This shaft takes the drive from a mitre gear to the ring gear that rotates a welding torch. Positions are along the shaft from the mitre gear's front face.

- Mitre gear: 0 to 13.5 mm, 8 mm bore, D-shaped from 0 to 11.5 mm with its flat 3 mm from the axis, and round behind that. It must be held endwise; a shim behind it sets its mesh.
- Two bearings 8 × 19 × 6, at 14 to 20 and 48.5 to 54.5 mm, with a loose spacer between their inner rings.
- Ring gear: module 0.8, 85 teeth, from 65.5 to 75.5 mm, centre distance 42 mm. The ratio is 4.25:1.
- The end face of the flange's bearing stands at 75.5 mm. Round the teeth the housing bore is 19 mm.
- Peak torque at the ring gear 15 N m, both ways; grease lubricated.
- 1,000 shafts a year.

The ratio gives 85 / 4.25 = 20 teeth, and (20 + 85) × 0.8 / 2 is the 42 mm asked for. The tips are then at 17.6 mm, inside the 19 mm bore.

At peak the teeth push with 15 / 0.034 = 441 N, or 469 N along the pressure angle, 18.75 mm beyond the middle of the nearer bearing. On the 8 mm journal that bends with 175 MPa. A loose pinion would need a key in this thin shaft, so pinion and shaft are one piece of 16MnCr5. It is turned and hobbed, with only the teeth case-hardened, and the journal is ground.

A 10.4 mm collar behind the teeth stops the inner rings and gives the hob room to run out. At the other end an M3 screw clamps gear, shim, bearings and spacer against that collar. The shaft ends 0.5 mm short of the gear's face, so the washer presses on the gear. The teeth are 9.5 mm long and stop 0.5 mm before the bearing's face.

CAD program (FreeCAD, mm):

```python
"""J6 pinion shaft. z = 0 is its screw end, 0.5 mm inside the mitre gear's front face; the teeth are at the top."""

import math
import FreeCAD as App
import Part
from FreeCAD import Vector

PITCH = {3: 0.5, 4: 0.7, 5: 0.8, 6: 1, 8: 1.25, 10: 1.5, 12: 1.75}
TAP_DRILL = {3: 2.5, 4: 3.3, 5: 4.2, 6: 5, 8: 6.8, 10: 8.5, 12: 10.2}
DRILL_POINT = math.tan(math.radians(20))  # of a 140 degree drill, over its radius


def polar(r, angle):
    return r * math.cos(math.radians(angle)), r * math.sin(math.radians(angle))


class Gear:
    def __init__(self, module, teeth, backlash):
        self.module = module
        self.teeth = teeth
        self.backlash = backlash
        self.d = module * teeth
        self.tip = self.d + 2 * module


SHAFT_FLAT = 3
J6_PINION = Gear(0.8, 20, 0.01)
J6_FACE = 10
PINION_SHAFT = [(8, 54), (10.4, 11), (J6_PINION.tip, J6_FACE - 0.5)]  # diameters and lengths, from z = 0 upward
LEAD = 0.3  # lead-in chamfers
GEAR_WASHER = (3.2, 9, 1)
END_GAP = 0.5
SHAFT_END_SCREW = (3, 8, GEAR_WASHER[2] + END_GAP)  # d, length, grip
GEAR_FLAT = 11.5


def block(x0, x1, y0, y1, z0, z1):
    return Part.makeBox(x1 - x0, y1 - y0, z1 - z0, Vector(x0, y0, z0))


def spun(points):
    """A half section (r, z), revolved about z."""
    corners = [Vector(r, 0, z) for r, z in points]
    face = Part.Face(Part.makePolygon(corners + corners[:1]))
    return face.revolve(Vector(0, 0, 0), Vector(0, 0, 1), 360)


def tap(d, length, grip):
    """The tapped hole of a screw, from z = 0 upward."""
    r, core = d / 2, TAP_DRILL[d] / 2
    tap_depth = math.ceil(length - grip + 2 * PITCH[d])
    drill_depth = tap_depth + math.ceil(2 * PITCH[d])
    return spun([(0, -1), (r, -1), (r, tap_depth), (core, tap_depth),
                 (core, drill_depth), (0, drill_depth + DRILL_POINT * core)])


def contour(steps, lead):
    """One side of a turned section from z = 0 upward, with a chamfer on each outside corner."""
    z, points = 0, []
    for k, (d, h) in enumerate(steps):
        below = steps[k - 1][0] if k else 0
        above = steps[k + 1][0] if k + 1 < len(steps) else 0
        if d > below:
            points += [(d / 2 - lead, z), (d / 2, z + lead)]
        else:
            points.append((d / 2, z))
        z += h
        if d > above:
            points += [(d / 2, z - lead), (d / 2 - lead, z)]
        else:
            points.append((d / 2, z))
    return points


def turned(steps, lead):
    length = sum(h for _, h in steps)
    return spun(contour(steps, lead) + [(0, length), (0, 0)])


def tooth_gap(gear, z):
    """The gap between two involute teeth, 20 degrees, centred on +x."""
    base = gear.d / 2 * math.cos(math.radians(20))
    root = gear.d / 2 - 1.25 * gear.module
    tip = gear.tip / 2 + 0.05

    def roll(r):
        return math.tan(math.acos(base / r)) - math.acos(base / r) if r > base else 0

    def half(r):
        return math.degrees((math.pi * gear.module / 2 + gear.backlash) / gear.d - roll(gear.d / 2) + roll(r))

    radii = [root + (tip - root) * k / 5 for k in range(6)]
    left, right = [[Vector(*polar(r, s * half(r)), z) for r in radii] for s in (1, -1)]
    flanks = []
    for points in (left, right):
        curve = Part.BSplineCurve()
        curve.interpolate(points)
        flanks.append(curve.toShape())
    outside = Vector(tip + 1, 0, z)
    return Part.Face(Part.Wire([
        flanks[0],
        Part.LineSegment(left[-1], outside).toShape(),
        Part.LineSegment(outside, right[-1]).toShape(),
        flanks[1],
        Part.LineSegment(right[0], left[0]).toShape(),
    ]))


def cut_teeth(shape, gear, low, high):
    """Hobs a gear from low to high, with a tooth on +x."""
    gap = tooth_gap(gear, low).extrude(Vector(0, 0, high - low))
    for k in range(gear.teeth):
        angle = (180 + 360 * k) / gear.teeth
        shape = shape.cut(gap.rotated(Vector(0, 0, 0), Vector(0, 0, 1), angle))
    return shape


length = sum(h for _, h in PINION_SHAFT)
shaft = turned(PINION_SHAFT, LEAD)
shaft = cut_teeth(shaft, J6_PINION, length - PINION_SHAFT[-1][1], length + 1)
shaft = shaft.cut(block(SHAFT_FLAT, 5, -5, 5, -1, GEAR_FLAT))
shaft = shaft.cut(tap(*SHAFT_END_SCREW))

result = shaft.removeSplitter()
Part.show(result)
```
